A toy turns flash cards over in a C-shaped chute. This part roofs the chute's upper half. Datum: the bend's centre O, with angles measured upward from the horizontal that points to the rear.

- Below it is a scoop with two side walls, each 1.2 mm thick. They are 62.0 mm apart 19.6 mm ahead of O, where they begin, and 60.6 mm apart 60 mm behind it.
- The walls' top edges follow a 61.2 mm radius up to 87 degrees, then run 22.7 mm straight forward along the tangent.
- The scoop's own back has its inner face at 60 mm radius and starts at 22 degrees, going down. From 15.5 degrees down, two runners stand 0.7 mm proud of that face, 32 mm apart; the card slides on them.
- Cards of 57 x 87 x 0.4 mm and 1.5 g come from the front and leave downward. They need a clear radius of 58.5 mm, and strike the back at about 8 degrees below the horizontal.
- No edge may face a moving card.
- Dry indoor use; 30,000 a year.

The roof has to meet the scoop without giving the card's nose an edge to catch. I let it lie inside the scoop's back like a shingle: its face has a 58.75 mm radius and ends at 16 degrees, 6 degrees past the scoop's top edge. The card drops off a 1.25 mm step there and never runs into one. Over the runners the step is still 0.55 mm, so their upper ends lie hidden behind the roof's tail. The joint is also well above the place where the card strikes.

A 1.5 g card needs little strength, so the plate is 1.2 mm of injection-moulded ABS. It has 0.1 mm of play to each side wall. Across its front a bar of 64.4 x 2 x 1.6 mm rests on both walls and sets the height; a short web joins it to the plate. The bar's ends and the lapped tail are cemented.

The mould opens from front to rear. The straight front part tilts 3 degrees along the tangent, which gives it draft.

CAD program (build123d, mm):

```python
"""Outer guide. It roofs the chute. The ends of the bar along its front lie on the side walls, and its tail on the scoop's back; both are cemented.
X points rearward, Y up and Z across the chute from its middle. The bend's centre O is at CHUTE_AT, not at the origin."""

import math
from build123d import *

THIN_WALL = 1.6
DRAFT = 1
RIB_DRAFT = 0.5
PLAY = 0.1
SIDE = 39.5
FLANGE_T = 1.5
FLANGE_X = 6.2
CHUTE_AT, CHUTE_R, RAMP_SLOPE = (27.5, 149.6), 60, 44
GUIDE_T = 1.2
CEMENT_GAP = 0.05
LAP_END = 16
CHUTE = (CHUTE_AT, CHUTE_R, 87, RAMP_SLOPE - 90, 22.7, 94.5)
OUTER_GUIDE = (CHUTE_AT, CHUTE_R - GUIDE_T - CEMENT_GAP, CHUTE[2], LAP_END, CHUTE[4], 0)
CHUTE_FRONT = FLANGE_X + FLANGE_T + 2 * PLAY  # where its side walls begin
CHUTE_SIDE = 31  # the side walls are 62 apart at their front, and by their draft 60.6 at the back
BAR_H = 2  # of the outer guide


def polar(radius, angle, centre=(0, 0)):
    return Vector(centre) + Vector(radius, 0).rotate(Axis.Z, angle)


def slope(angle):
    return math.tan(math.radians(angle))


def front_view(x, z=0):
    """The plane at depth x that looks forward, with its origin at height z in the middle of the chute's width."""
    return Plane((x, z, 0), x_dir=(0, 0, 1), z_dir=(-1, 0, 0))


def drafted(outline, root, tip, angle=DRAFT):
    """The outline, true at the height root, drawn to the height tip with draft."""
    prisms = []
    for face in outline.faces():
        with BuildPart() as prism:
            extrude(face.moved(Pos(Z=root)), abs(tip - root), dir=(0, 0, tip - root))
            draft(prism.faces().filter_by(Plane.XY, reverse=True), Plane((0, 0, root), z_dir=(0, 0, tip - root)), angle)
        prisms.append(prism.solid())
    return Part(prisms)


def oblong(x0, x1, y0, y1, place=Location()):
    with BuildSketch() as sketch:
        with Locations(place * Pos(x0, y0)):
            Rectangle(x1 - x0, y1 - y0, align=Align.MIN)
    return sketch.sketch


def along_chute(guide, rise=0, short=0):
    """Start, arc start, arc middle, arc end and end of a guide's line, rise further from its centre."""
    centre, radius, angle_in, angle_out, before, after = guide
    first, middle, last = (polar(radius + rise, a, centre) for a in (angle_in, (angle_in + angle_out) / 2, angle_out))
    return polar(before, angle_in + 90, first), first, middle, last, polar(after - short, angle_out - 90, last)


def chute_side(x):
    """Half the chute's width over its side walls, at the depth x."""
    return CHUTE_SIDE + GUIDE_T - (x - CHUTE_FRONT) * slope(RIB_DRAFT)


BAR_FOOT = along_chute(CHUTE, GUIDE_T + CEMENT_GAP)[0].Y  # on top of the side walls


def guide_plate(guide, back, thicker=()):
    """A guide's plate in side view; back is its thickness, outward from the guide's centre. thicker: the last points of its back, if that isn't parallel."""
    face, rear = along_chute(guide), along_chute(guide, back)
    with BuildSketch() as sketch:
        with BuildLine():
            Polyline(face[1], *((face[0], rear[0]) if guide[4] else ()), rear[1])
            ThreePointArc(*rear[1:4])
            Polyline(rear[3], *((*(thicker or rear[4:]), face[4]) if guide[5] else ()), face[3])
            ThreePointArc(*face[1:4])
        make_face()
    return sketch.sketch


def across_chute(outline, inset):
    """A side view drawn across the chute, inset from the outside of its side walls, whose draft it takes."""
    with BuildPart() as solid:
        extrude(outline, SIDE, both=True)
        for way in (1, -1):
            split(bisect_by=Plane((0, 0, way * (chute_side(0) - inset)), z_dir=(-slope(RIB_DRAFT), 0, -way)))
    return solid.part


web = oblong(CHUTE_FRONT, CHUTE_FRONT + THIN_WALL, along_chute(OUTER_GUIDE)[0].Y, BAR_FOOT + BAR_H / 2)
with BuildPart() as guide:
    add(across_chute(guide_plate(OUTER_GUIDE, GUIDE_T) + web, GUIDE_T + PLAY))
    with Locations(front_view(CHUTE_FRONT, BAR_FOOT)):
        add(drafted(oblong(-CHUTE_SIDE - GUIDE_T, CHUTE_SIDE + GUIDE_T, 0, BAR_H), 0, -THIN_WALL))

result = guide.part
```
